A track's front wheel hangs in a yoke that slides fore and aft by 80 mm. Each leg of the yoke is a bar 50 mm high and 15 mm thick. It runs under a fixed upper guide, and I need the lower one.

Take the rear one of three M10 screws as datum. The screws are 55 mm apart and come through the frame's wall, in slots that allow 2 mm up or down. They reach 9 to 14.5 mm beyond a liner on that wall, which is chosen at assembly from 0.5 to 4 mm thick. The leg's underside lies 22 mm above the screws and needs 1 mm of play. Its rear end moves between 53 mm behind the datum and 27 mm ahead of it; the wall ends 200 mm ahead.

Load is under 1 kN. Grit is the real enemy, so the piece must last and be easy to change. 240 a year.

Grit decides the material: 450 HB wear steel, in a plain bar 15 x 40 x 260 mm, cut from plate. Under 1 kN of load, strength plays no part.

The bar reaches 78 mm behind the rear screw, so even the rearmost position of the leg, at 53 mm, is fully carried. At the front it ends 18 mm before the wall does.

Its three holes are tapped M10 straight into the bar. The screws come from outside, and nuts inside would lie in the mud. With 15 mm of thickness, a screw that reaches 14.5 mm never sticks out into the track. The holes sit 1 mm below the middle of the height, which puts the upper face 21 mm above the screws and leaves the 1 mm of play. As the face wears, the bar is moved up in the wall's slots, and later it is unbolted and replaced.

The model, in CadQuery:

```python
"""Wear rail. The origin is the bar's middle, 52 ahead of the rear screw and 1 above it; x runs through the thickness, y forward and z up.

IDLER and RAIL_BOLTS are places on the machine, in (y, z), where the rear screw is at (1518, 168); RAIL_Y is where the bar begins and ends, in y.
"""

import cadquery as cq

IDLER = (1680, 215)
RAIL_Y, RAIL, RAIL_BOLTS = (1440, 1700), (15, 40), [(1518 + 55 * k, 168) for k in range(3)]
SLIDE_PLAY = 1
YOKE_H = 50

RAIL_MID = (sum(RAIL_Y) / 2, (YOKE_H + RAIL[1]) / 2 + SLIDE_PLAY)

result = (
    cq.Workplane("XY")
    .box(RAIL[0], RAIL_Y[1] - RAIL_Y[0], RAIL[1])
    .faces(">X")
    .workplane(origin=(0, 0, 0))
    .pushPoints([(y - RAIL_MID[0], z - IDLER[1] + RAIL_MID[1]) for y, z in RAIL_BOLTS])
    .hole(10)
)
```
